A mower's body rests at the front on two sprung plungers, each in a well of the chassis lid. When someone lifts the body, the plunger rises and a sensor notices. This part closes the well, guides the plunger and ends its travel.

Zero is the lid's face. The well is 20.4 mm across and 28.5 mm deep. The plunger has a foot, 19 mm across and 3 mm thick, at the bottom, and a 10 mm stem that tapers from 10.3 to 9.7 mm. It must stop after rising 6 mm. A spring, 17 mm outside with 0.9 mm wire, stands on the foot and is to be held down at zero. A rubber buffer, 14 mm across, begins 4 mm up on the stem. A rubber boot with a 19.9 mm bore and a 3 mm foot must grip the part.

An O-ring, 23 × 1.5 mm, lies in a groove in the lid. Bosses with 2.7 mm pilots stand 17.5 mm either side. If someone carries the mower by its body, expect 45 N upward here. It is wet outside. 60,000 a year.

One moulding does all three jobs: a plate on the lid, a tube down into the well and a short collar above.

- **Tube:** it reaches 19.5 mm down. The foot's top rests 25.5 mm down, so it meets the tube after exactly 6 mm. The tube is 14 mm outside and fits within the spring, whose bore is 15.2 mm.
- **Guide:** the bore holds the stem over 22.5 mm with about 0.5 mm of play, so a body pulled up askew still draws it out.
- **Plate:** 2.5 mm thick and 30 mm across, it covers the O-ring, holds the spring at the lid's face and has two ears for screws.
- **Collar:** 21 mm across and 3 mm high, it stretches the boot's foot by about a millimetre. A 16.5 mm recess inside it leaves room for the buffer.

PA6 is tough and wears well. At the end of travel the tube sees 45 N / 63 mm² = 0.7 MPa. Injection moulding gives the tube its slight draft.

The part in CadQuery (millimetres):

```python
"""Post cover. From the lid's face: it holds the spring down and guides the plunger, whose foot stops at the tube's lower end."""

import math
import cadquery as cq

WALL = 2.5
DRAFT = 1
CLEAR_D = 3.9
LID_NOSE_Z = 143
BUFFER = (14, 22)
BODY_LIFT = 6
PLUNGER_Z = (114.5, 147)
PLUNGER_D = 10
PLUNGER_FOOT = (19, 3)
POST_COVER_SCREW = 17.5


def slope(degrees):
    return math.tan(math.radians(degrees))


def rod(d, first, last, draft=0.0):
    """An upright round of diameter d at the height first; a positive draft widens it toward last."""
    height = abs(last - first)
    if not draft:
        return cq.Workplane("XY", origin=(0, 0, min(first, last))).circle(d / 2).extrude(height)
    far = d / 2 + height * slope(draft)
    return cq.Workplane(obj=cq.Solid.makeCone(d / 2, far, height, cq.Vector(0, 0, first), cq.Vector(0, 0, last - first)))


r, collar = PLUNGER_D / 2 + 0.3, PLUNGER_Z[0] + PLUNGER_FOOT[1] + BODY_LIFT - LID_NOSE_Z

plate = (
    cq.Workplane("XY")
    .circle(15)
    .extrude(WALL)
    .union(cq.Workplane("XY").slot2D(2 * POST_COVER_SCREW + 11, 11).extrude(WALL))
    .faces(">Z")
    .workplane(origin=(0, 0, 0))
    .pushPoints([(-POST_COVER_SCREW, 0), (POST_COVER_SCREW, 0)])
    .hole(CLEAR_D)
)

result = (
    plate
    .union(rod(2 * r + 3.4, collar, 1, DRAFT / 2))
    .union(rod(21, 1, WALL + 3))
    .cut(rod(2 * r - 0.25, WALL + 1, collar - 1, DRAFT / 2))
    .cut(rod(BUFFER[0] + 2.5, WALL + 0.5, WALL + 4))
)
```
